Housing for a mist disc at the waist of a window robot. Datum: body centreline at the glass, x along the body from the nozzle's middle, y outward, z off the glass; mm.
- Hold a piezo disc, 13.8 x 0.8, facing +y at z 18.5, its back at y 42.6, on a 1.5 thick rubber squeezed to 1.3. Behind it lies a felt, 9.6 x 3.
- A 2 mm wick arrives along x at y 39, z 26 and must reach the felt. It comes from the -x side in a 3 x 5 silicone tube.
- A welded ABS cap, 18.8 wide, closes it at y 45.5. Under it stands a ridge 0.3 high, which melts in the weld. Its spigot reaches in to y 44.7 and holds the disc through an O-ring of 1.5 cord, also squeezed to 1.3.
- Pass a floor opening 19.4 wide, y 36.2 to 47.2, at z 21 to 23.
- Fix to two bosses, top z 26, at (±5.5, 32.4), for 2.2 screws.
- Clear turning pads of 72.5 radius at x ±75, up to z 16.
- 30,000 a year.

The disc needs 14.2 mm of width and the floor opening gives 19.4, so the body is 19 mm wide. Its nearest corner then clears the pads by more than 2 mm.

From the open face inward come a seat for the rubber, a 10 mm chamber for the felt, and a channel 2.4 mm wide. The wick enters above and turns down this channel behind the felt, so it touches the felt over most of its height. The seat is round below and reaches up over the feed, so the rubber also covers the channel's top.

A barbed spigot, 3.9 mm across, points to -x and grips the tube. Its bore is 1.8 mm, a little under the wick's size.

The body is moulded in ABS to weld to its cap. Its rim stands at y 45.5, where the cap's face comes to rest once the ridge has melted. With a rim at y 45.2, level with the tip of the ridge on a cap at 45.5, the cap would sink 0.3 mm too deep and leave the rubber and the O-ring 2.3 mm together instead of 2.6. An ear 2 mm thick rests on the two bosses. The lower end stops 10.2 mm off the glass, and its corners are rounded by 4.5 mm.

The part in CadQuery (millimetres):

```python
"""Right nozzle body."""

import math
import cadquery as cq

WALL = 2
DRAFT = 1
SPIGOT_D = 3.9
BORE_D = 1.8
TUBE_ID = 3
POD_W, POD_FOOT, POD_Z, POD_FACE = 19, 10.2, 18.5, 47
POD_TOP, POD_BACK, POD_SEAT, POD_SPLIT = 30.8, 36.4, 41.3, 45.5  # top, back, seat of the rubber, and face of the cap
FEED_Y, FEED_Z, BARB_X, WICK_D = 39, 26, 15, 2  # axis of the spigot, its tip, and the wick in it
DISC_D = 13.8
CHAMBER_D = 10
SEAT_TOP = 10.7
SMALL_CLEAR = 2.4
POD_SCREWS = [(s * 5.5, 32.4) for s in (1, -1)]


def lean(height, angle=DRAFT):
    return abs(height) * math.tan(math.radians(angle))


def spigot(z0, z1):
    """A barbed spigot for a 3 mm tube, with its lead-in at z1."""
    barb, neck = SPIGOT_D / 2, SPIGOT_D / 2 - 0.1
    outline = [(0, z0), (neck + lean(z1 - 3 - z0), z0), (neck, z1 - 3), (barb, z1 - 2.8), (neck, z1 - 0.4), (TUBE_ID / 2, z1), (0, z1)]
    return feed.polyline([(way * z, r) for r, z in outline]).close().revolve(360, (0, 0, 0), (1, 0, 0))


ON_POD = cq.Plane(origin=(0, 0, POD_Z), xDir=(-1, 0, 0), normal=(0, 1, 0))  # z toward +y, y upward
FELT_AT = FEED_Y + WICK_D / 2 - 0.1
POD_RIM = POD_SPLIT  # the cap's ridge melts away, so its face comes down on the rim


def seat_outline(workplane, inset=0):
    """The outline of the gasket's seat, which is round below and reaches up over the feed."""
    r, top, corner = DISC_D / 2 + 0.2 - inset, SEAT_TOP - inset, 3
    return (
        workplane.moveTo(r, 0)
        .lineTo(r, top - corner)
        .tangentArcPoint((r - corner, top), relative=False)
        .lineTo(-r + corner, top)
        .tangentArcPoint((-r, top - corner), relative=False)
        .lineTo(-r, 0)
        .threePointArc((0, -r), (r, 0))
        .close()
    )


def pod_rooms():
    """The gasket's seat, the felt's chamber, and the channel in which the wick comes down behind it."""
    seat = seat_outline(cq.Workplane(ON_POD).workplane(offset=POD_SEAT))
    seat = seat_outline(seat.workplane(offset=POD_RIM - POD_SEAT), -lean(POD_RIM - POD_SEAT, 0.6)).loft(ruled=True)
    chamber = cq.Workplane(ON_POD).workplane(offset=FELT_AT).circle(CHAMBER_D / 2).extrude(POD_SEAT - FELT_AT)
    channel = (
        cq.Workplane("XZ", origin=(0, POD_SEAT, POD_Z + 2.7))
        .sketch()
        .rect(WICK_D + 0.4, 12.4)
        .vertices()
        .fillet(0.5)
        .finalize()
        .extrude(POD_SEAT - (FEED_Y - WICK_D / 2 - 0.2), taper=DRAFT)
    )
    return seat.union(chamber).union(channel)


way = -1  # the spigot points to -x
feed = cq.Workplane("XY", origin=(0, FEED_Y, FEED_Z))

depth = POD_SPLIT + 1 - POD_BACK
middle = (0, POD_BACK + depth / 2, FEED_Z)
lower = (
    cq.Workplane(cq.Plane(origin=middle, xDir=(1, 0, 0), normal=(0, 0, -1)))
    .rect(POD_W, depth)
    .extrude(FEED_Z - POD_FOOT, taper=0.6)
)
upper = cq.Workplane("XY", origin=middle).rect(POD_W, depth).extrude(POD_TOP - FEED_Z, taper=0.6)
body = lower.union(upper).edges("|Y").edges("<Z or >Z").fillet(4.5)
body = body.cut(
    cq.Workplane("XY")
    .box(2 * POD_W, POD_FACE - POD_RIM, POD_TOP, centered=(True, False, False))
    .translate((0, POD_RIM, 0))
)

# Ear, hose spigot and feed
ear_y0, ear_y1 = POD_SCREWS[0][1] - 3, POD_BACK + 1
ear = (
    cq.Workplane("XY", origin=(0, (ear_y0 + ear_y1) / 2, FEED_Z))
    .rect(POD_W - 2, ear_y1 - ear_y0)
    .extrude(WALL)
    .edges("|Z")
    .fillet(1)
)
screws = cq.Workplane("XY", origin=(0, 0, FEED_Z)).pushPoints(POD_SCREWS).circle(SMALL_CLEAR / 2).extrude(WALL)
body = body.union(ear).cut(screws)
body = body.union(spigot(POD_W / 2 - 1.5, BARB_X))
body = body.cut(pod_rooms())

# Deep hole on a tapered pin, BORE_D across halfway down
taper = lean(BARB_X, 0.6) / 2
bore = (
    feed.polyline([(0, 0), (0, BORE_D / 2 - taper), (way * BARB_X, BORE_D / 2 + taper), (way * BARB_X, 0)])
    .close()
    .revolve(360, (0, 0, 0), (1, 0, 0))
)
body = body.cut(bore)

result = body
```
